One propeller of our model aircraft must be clamped on a plain motor shaft with no flat or thread. Design the piece that grips the shaft and carries the propeller.

- Shaft: 3.17 mm across, standing 8 mm out of the motor. Seen from the front it turns clockwise, at up to 15,000 rpm and with 0.27 N m at peak.
- Stack from the motor forward: a drive washer 4.7 mm long, a propeller hub 6.5 mm long with a 5.1 mm bore, a 1 mm washer, and an M5 nut threaded 6.2 mm deep.
- The drive washer's bore narrows forward from 6.7 to 5.2 mm, at 11.3° a side, and is then straight. Its rear face stands 1.5 mm from the motor.

Propeller drag must tighten the nut, never loosen it. Owners change propellers at the field. Five thousand a year.

With no flat on the shaft, the torque must pass by friction: 0.27 N m at 1.585 mm radius is 170 N of grip. A slit cone drawn into the drive washer gives that and lets go again when the nut is loosened.

I turn it from 6061-T6 bar. The cone goes from 7 to 5 mm over 5 mm, which is the washer's 11.3°, and its thick end stands 0.8 mm out behind the washer, so there is room to draw it in. The bore is 3.15 mm, a touch under the shaft, and a 0.6 mm slit, 7.5 mm deep, lets it open and close.

The bore is 8.5 mm deep and its drill point ends before the thread, which therefore has a solid core. The M5 thread covers the front 7.5 mm. It is left-handed: on a shaft that turns clockwise from the front, drag turns the nut anticlockwise. At 18 mm overall, 5 mm stand in the nut and don't reach the end of its thread.

The model, in CadQuery:

```python
"""Left-hand collet. The shaft turns clockwise, seen from the front: with a left-hand thread the propeller's drag tightens the nut.
Z points forward from the collet's thick end, which stands 0.7 mm in front of the motor."""

import math
import cadquery as cq

LEAD_IN = 0.3
COLLET_L = 18
COLLET_CONE = 5
COLLET_D = 7
COLLET_BORE = 3.15
COLLET_DEEP = 8.5
COLLET_SLIT = (0.6, 7.5)
THREAD_D = 5
THREAD_CHAMFER = 0.6


def tan(degrees):
    return math.tan(math.radians(degrees))


r, bore = THREAD_D / 2, COLLET_BORE / 2
collet = (
    cq.Workplane("XZ")
    .polyline([(bore, LEAD_IN), (bore + LEAD_IN, 0), (COLLET_D / 2, 0), (r, COLLET_CONE), (r, COLLET_L - THREAD_CHAMFER), (r - THREAD_CHAMFER, COLLET_L),
               (0, COLLET_L), (0, COLLET_DEEP + bore / tan(59)), (bore, COLLET_DEEP)])
    .close()
    .revolve(360, (0, 0, 0), (0, 1, 0))
    .cut(cq.Workplane("XY").box(COLLET_D + 1, *COLLET_SLIT, centered=(True, True, False)))
)

result = collet
```
